On each side of a small delivery robot a coil spring presses the drive wheel's arm down, and something on the frame has to hold the spring's upper end; that makes 600 a year. Measure from the outer face of the frame's upright steel side wall and from the top of the spring's cap. The spring stands upright with its axis 16 mm out from the wall. Its cap is 23 mm across, has a 1.5 mm chamfer round its top and an M6 thread up the middle, and its screw is tightened from above.

The wall's own flange overhangs 10 mm above the cap, and has a 13 mm hole over the spring's axis, through which the screw and its key pass. The force is 177 N at rest and 253 N with the wheel fully up, in workshop dust.

An angle of 3 mm S235, laser cut, folded once and welded to the wall, does this without a machined bracket. The flange leaves only 7 mm over the top leg, so the welded leg points down, beside the spring. It stands 1.5 mm clear of the cap, and the cap's chamfer clears the 3 mm inside bend.

The top leg is 28 mm long and 34 mm wide, with a 6.6 mm hole at 16 mm for the cap's screw. From the upright leg's face to the spring's axis is 13 mm, so at full travel the leg bends with 253 x 13 / 51 = 64 MPa, well under 235 MPa. Its outer corners are rounded at 4 mm.

The model, in CadQuery:

```python
"""Spring angle. x = 0 is the wall's outer face; z = 0 is the top leg's upper face, 3 above the top of the spring's cap."""

import cadquery as cq

FRAME_T = 3
CLEAR = {3: 3.4, 4: 4.5, 5: 5.5, 6: 6.6}  # clearance holes, ISO 273
SIDE_X = 123
WALL_X = SIDE_X + FRAME_T
ARM_X = 142
ANGLE_W = 34
ANGLE_L = 28
ANGLE_H = 28

angle = (
    cq.Workplane("XZ")
    .polyline([
        (ANGLE_L, 0),
        (0, 0),
        (0, -ANGLE_H),
        (FRAME_T, -ANGLE_H),
        (FRAME_T, -FRAME_T),
        (ANGLE_L, -FRAME_T),
    ])
    .close()
    .extrude(ANGLE_W / 2, both=True)
    .edges(cq.selectors.NearestToPointSelector((FRAME_T, 0, -FRAME_T)))
    .fillet(FRAME_T)
    .edges("|Y and <X and >Z")
    .fillet(2 * FRAME_T)
    .edges("|Z and >X")
    .fillet(4)
    .faces(">Z")
    .workplane(origin=(ARM_X - WALL_X, 0, 0))
    .hole(CLEAR[6], FRAME_T)
)

result = angle
```
